A toy's claw arm swings from 16° below level to 97° above it on this hand, and must stay where it is put against 4 mN m. Measured from the pivot axis at the shoulder link's inner face, the link has a collar 5.2 mm across that stands 1.7 mm inward, a 3.4 mm bore 4.9 mm long through both, and a 5 x 1 mm O-ring round the collar. The arm's beam starts 5 mm along the arm with a hexagon socket, a corner on top, 3 mm across flats and 4.8 deep, 4.3 mm below the axis and 3.3 mm inward, and its sleeve fills the space from 6.4 mm below the axis; children snap together 60,000 of these a year.

Friction comes from the O-ring. A seat 6.8 mm across round the 5.2 mm collar leaves 0.8 mm for the 1 mm cord, a squeeze of 20 %.

A split pin rises from the seat's floor and holds the link without a loose part. It is 3.2 mm thick, and its barbs reach 4.0 mm across. To pass the bore each prong folds by 0.3 mm; over 5.1 mm of length and 1 mm of thickness that strains it by 1.5 × 1 × 0.3 / 5.1², about 2 %, which ABS can take once at assembly. The barbs are only 1.8 mm wide, and two windows under them let the mould's core form their undersides.

The rest is a 9.4 mm ring, hollow on the inner side to keep the wall even. A tang carries a hexagon key, 4.6 mm long, down to the beam and ends above its sleeve.

The model, in build123d:

```python
"""Right hand. The claw arm's pivot: a split pin for the link that rises from the floor of the ring's seat, and a key for the beam along +x. z = 0 is the hand's inner face, 5 mm inward of the link's inner face; z points outward to the link, and y up when the arm is level."""

import math
from build123d import *

DRAFT = 1
WALL = 1.1
PEG = 2.5
PEG_L = 3.2
LEAD_IN = 0.3
PLAY = 0.2  # running fits
BARB = 0.3
LINK_X = (22.8, 26)
KEY_AF = 3
KEY_L = 4.6
HAND_X, HAND_D, HAND_CUP = 17.8, 9.4, 6.8
HAND_PIN, HAND_HEAD_L, HAND_SLOT, HAND_BARB_W = 3.4, 1.2, 1.2, 1.8  # prongs 5.1 long: 0.3 of barb strains them 2%
LINK_COLLAR = (5.2, 1.7)
RING_SEAT = 6.8
ARM_X = 19.5
KEY_DROP = 4.3
BEAM = (5, 17.7)  # the beam's start and end, from the hand's axis along the arm
BOTTOM = (Align.CENTER, Align.CENTER, Align.MIN)


def polar(r, angle, about=(0, 0)):
    return (about[0] + r * math.cos(math.radians(angle)), about[1] + r * math.sin(math.radians(angle)))


def bearing(a, b):
    return math.degrees(math.atan2(b[1] - a[1], b[0] - a[0]))


def slope(length, angle=DRAFT):
    return length * math.tan(math.radians(angle))


LINK_W = LINK_X[1] - LINK_X[0]
HAND_W = LINK_X[0] - HAND_X - PLAY / 2


def outline(corners, inset=0.0):
    """A polygon with rounded corners, moved inward by inset."""
    area = sum(a[0] * b[1] - b[0] * a[1] for a, b in zip(corners, corners[1:] + corners[:1]))
    corners = corners if area > 0 else corners[::-1]
    points, radii = [], []
    for before, here, after in zip(corners[-1:] + corners, corners, corners[1:] + corners[:1]):
        turn = (bearing(here, after) - bearing(before, here) + 180) % 360 - 180
        points.append(polar(inset / math.cos(math.radians(turn / 2)), bearing(before, here) + turn / 2 + 90, here))
        radii.append(max(here[2] - math.copysign(1, turn) * inset, 0) if here[2] else 0)
    with BuildSketch() as sketch:
        Polygon(*points, align=None)
        for point, radius in zip(points, radii):
            if radius > 0.15:
                fillet(sketch.vertices().sort_by_distance(point)[0], radius)
    return sketch.sketch


def belt(a, ra, b, rb):
    """Two circles and their common tangents."""
    along, spread = bearing(a, b), math.degrees(math.acos((ra - rb) / math.dist(a, b)))
    with BuildSketch() as sketch:
        with BuildLine():
            ThreePointArc(polar(ra, along + spread, a), polar(ra, along + 180, a), polar(ra, along - spread, a))
            Line(polar(ra, along - spread, a), polar(rb, along - spread, b))
            ThreePointArc(polar(rb, along - spread, b), polar(rb, along, b), polar(rb, along + spread, b))
            Line(polar(rb, along + spread, b), polar(ra, along + spread, a))
        make_face()
    return sketch.sketch


def drawn(sketch, start, end, taper=DRAFT, edge=0.0):
    """The sketch extruded from one height to another, narrowing by the draft, its far edge rounded."""
    with BuildPart() as body:
        extrude(sketch, abs(end - start), dir=(0, 0, 1))
        if taper:
            draft([face for face in body.faces() if abs(face.normal_at().Z) < 0.5], Plane.XY, taper)
        if edge:
            fillet(body.faces().sort_by(Axis.Z)[-1].edges(), edge)
        if end < start:
            mirror(about=Plane.XY, mode=Mode.REPLACE)
    return body.part.moved(Pos(0, 0, start))


def turned(profile):
    """A body of revolution about z through points (radius, z), which may have a corner radius."""
    with BuildPart() as body:
        with BuildSketch(Plane.XZ):
            add(outline([(*point, 0)[:3] for point in profile]))
        revolve()
    return body.part


def socket(diameter=PEG, depth=PEG_L + 0.3, lead_in=LEAD_IN):
    """A hole with a lead-in, from z = 0 down."""
    r = diameter / 2
    return turned([(0, -depth), (r, -depth), (r, -lead_in), (r + lead_in, 0), (r + lead_in, LEAD_IN), (0, LEAD_IN)])


def hex_peg(flats, length=PEG_L):
    """A hexagon peg that points down from z = 0."""
    with BuildPart() as body:
        with BuildSketch():
            RegularPolygon(flats / 2, 6, major_radius=False)
        extrude(amount=-length)
        chamfer(body.edges().group_by(Axis.Z)[0], LEAD_IN)
    return body.part


def split_pin(diameter, bore, length, head, slot, taper=0.0, width=None):
    """A pin on z = 0, slit to its root. Each barb is the pin's own round moved outward, so the head folds to a circle that passes the bore; width narrows the barbs."""
    r, reach = diameter / 2, bore / 2 + BARB
    with BuildPart() as barbs:
        with BuildSketch(Plane.XY.offset(length)):
            with GridLocations(0, 2 * (reach - r), 1, 2):
                Circle(r)
            if width:
                Rectangle(width, 2 * diameter, mode=Mode.INTERSECT)
        extrude(amount=head)
    with BuildPart() as pin:
        add(turned([(0, 0), (r + slope(length, taper), 0), (r, length), (r, length + head), (0, length + head)]))
        add(barbs.part)
        add(turned([(0, 0), (reach + 0.1, 0), (reach + 0.1, length + 0.1), (r - 0.1, length + head), (0, length + head)]), mode=Mode.INTERSECT)
        with BuildSketch(Plane.YZ):
            add(belt((0, slot / 2 - 0.05), slot / 2 - 0.05, (0, length + head + 1), slot / 2 + 0.05))
        extrude(amount=diameter, both=True, mode=Mode.SUBTRACT)
    return pin.part


def hand_ring(width, depth):
    """A cup of that depth which opens inward, away from the link."""
    r, cup = HAND_D / 2, HAND_CUP / 2
    return turned([(0, depth), (cup - depth / 4, depth), (cup, 0), (r - 0.05, 0, 0.6), (r, ARM_X - HAND_X), (r - 0.05, width, 0.6), (0, width)])


def barb_windows(height):
    """Where the mould's core comes up through the right hand's cup to the underside of its barbs."""
    with BuildPart() as windows:
        with BuildSketch():
            with GridLocations(0, HAND_PIN + PLAY, 1, 2):
                Rectangle(HAND_BARB_W + PLAY, LINK_COLLAR[0] - HAND_PIN - PLAY)
        extrude(amount=height)
    return windows.part


floor = HAND_W - LINK_COLLAR[1]
middle, half = ARM_X - HAND_X, KEY_AF * 0.63
tang = outline([(BEAM[0], -KEY_DROP - half, 0), (BEAM[0], -KEY_DROP + half, 0), (HAND_CUP / 2 + 0.6, -1, 0), (1, -HAND_CUP / 2 - 0.6, 0), (2.5, -KEY_DROP - half, 0)])
with BuildPart() as windows:
    add(barb_windows(floor))
    Cylinder((HAND_PIN - PLAY) / 2, floor, align=BOTTOM, mode=Mode.SUBTRACT)
with BuildPart() as hand:
    add(hand_ring(HAND_W, floor - WALL))
    for end in (0, 2 * middle):
        add(drawn(tang, middle, end))
    with Locations(Location((BEAM[0] - 0.1, -KEY_DROP, middle), (0, -90, 0)) * Rot(0, 0, 30)):
        add(hex_peg(KEY_AF, KEY_L + 0.1))
    with Locations((0, 0, HAND_W)):
        add(socket(RING_SEAT, LINK_COLLAR[1], PLAY), mode=Mode.SUBTRACT)
    add(windows.part, mode=Mode.SUBTRACT)
    with Locations((0, 0, floor)):
        add(split_pin(HAND_PIN - PLAY, HAND_PIN, LINK_COLLAR[1] + LINK_W + PLAY, HAND_HEAD_L, HAND_SLOT, width=HAND_BARB_W))

result = hand.part
```
